Each side door of a wire saw's cabinet is a shallow steel tray that hangs on two hinges and is held by a latch at mid-height and a guard lock at its upper free corner; this part must keep the tray from twisting when someone pulls the lower free corner with 100 N, since a wire runs behind it. Taking the doorway's hinge edge, its mid-height and the door's outer face as datum, the 2 mm skin spans 3 to 397 mm across and 822 mm up and down, inside a rim 18 mm deep; hinge screw heads reach 26 mm across, the latch's nut starts at 354 mm, the guard lock's tongue fills 328 to 362 mm across from 775 mm up, and the lock's plate starts 24 mm deep. One design should serve left and right doors, at 80 pieces a year.

An open tray twists easily; a closed box does not. The liner is therefore a channel whose two flanges stand on the door's skin and close a box with it.

For the section alone, the box gives 4 x (293 x 16)² x 2 / 618 = 284,000 mm⁴ in torsion, against 426 x 2³ / 3 = 1,100 mm⁴ for the tray. Stitch welds reach only part of that, but they distort the visible skin less than a full seam. I expect about 2 mm of opening at 100 N, still to be tested.

The channel is 295 mm wide and 1,510 mm long. It stays 19 mm from the hinge screws, 14 mm from the latch's nut and 20 mm from the tongue. Its back is level with the rim, 6 mm clear of the lock's plate.

Both ends are alike, so it fits either door. They are open, which lets the pretreatment drain before powder coating. It is cut and bent from 2 mm DC01, like the tray it is welded to.

The model, in build123d:

```python
"""Door liner. Stitch welded into a side door, it closes the tray to a box, which does not twist away from the guard lock."""

from collections import namedtuple
from build123d import *

Z = Vector(0, 0, 1)
SHEET = 2
SIDE_DOOR = (400, 1650)
DOOR_DEPTH = 18
LINER_HINGE, LINER_LOCK, LINER_END = 45, 60, 70  # from the doorway's edges to a side door's liner
ADD = Mode.ADD
Bevel = namedtuple("Bevel", "size")  # in place of a corner's radius


def at_y(y):
    """Sketch plane (x, z), facing -y."""
    return Plane.XZ.offset(-y)


def outline(corners):
    """A face through corners (u, v) or (u, v, radius)."""
    with BuildSketch() as sketch:
        Polygon(*[tuple(corner[:2]) for corner in corners], align=None)
        for u, v, edge in [corner for corner in corners if any(corner[2:])]:
            vertex = sketch.vertices().sort_by_distance((u, v, 0))[0]
            if isinstance(edge, Bevel):
                chamfer(vertex, edge.size)
            else:
                fillet(vertex, edge)
    return sketch.sketch


def slab(plane, corners, thickness, mode=ADD):
    extrude(plane * outline(corners), thickness, dir=plane.z_dir, mode=mode)


def folded(plane, path, width, thickness=SHEET):
    """Bent sheet that lies to the left of path. A corner's third number is its inside radius, else one thickness."""
    points = [Vector(*corner[:2]) for corner in path]
    ways = [(b - a).normalized() for a, b in zip(points, points[1:])]
    near, far = [], []
    for corner, at, before, after in zip(path, points, [ways[0], *ways], [*ways, ways[-1]]):
        turn, inside = before.cross(after).Z, corner[2] if len(corner) > 2 else thickness
        radii = (0, 0) if abs(turn) < 1e-6 else (inside + thickness, inside) if turn > 0 else (inside, inside + thickness)
        behind = at + Z.cross(before + after) * (thickness / (1 + before.dot(after)))
        near.append((at.X, at.Y, radii[0]))
        far.append((behind.X, behind.Y, radii[1]))
    slab(plane, near + far[::-1], width)


x0, x1, y = LINER_HINGE, SIDE_DOOR[0] - LINER_LOCK, SIDE_DOOR[1] / 2 - LINER_END
with BuildPart() as liner:
    folded(at_y(y), [(x0, -SHEET), (x0, -DOOR_DEPTH), (x1, -DOOR_DEPTH), (x1, -SHEET)], 2 * y)

result = liner.part
```
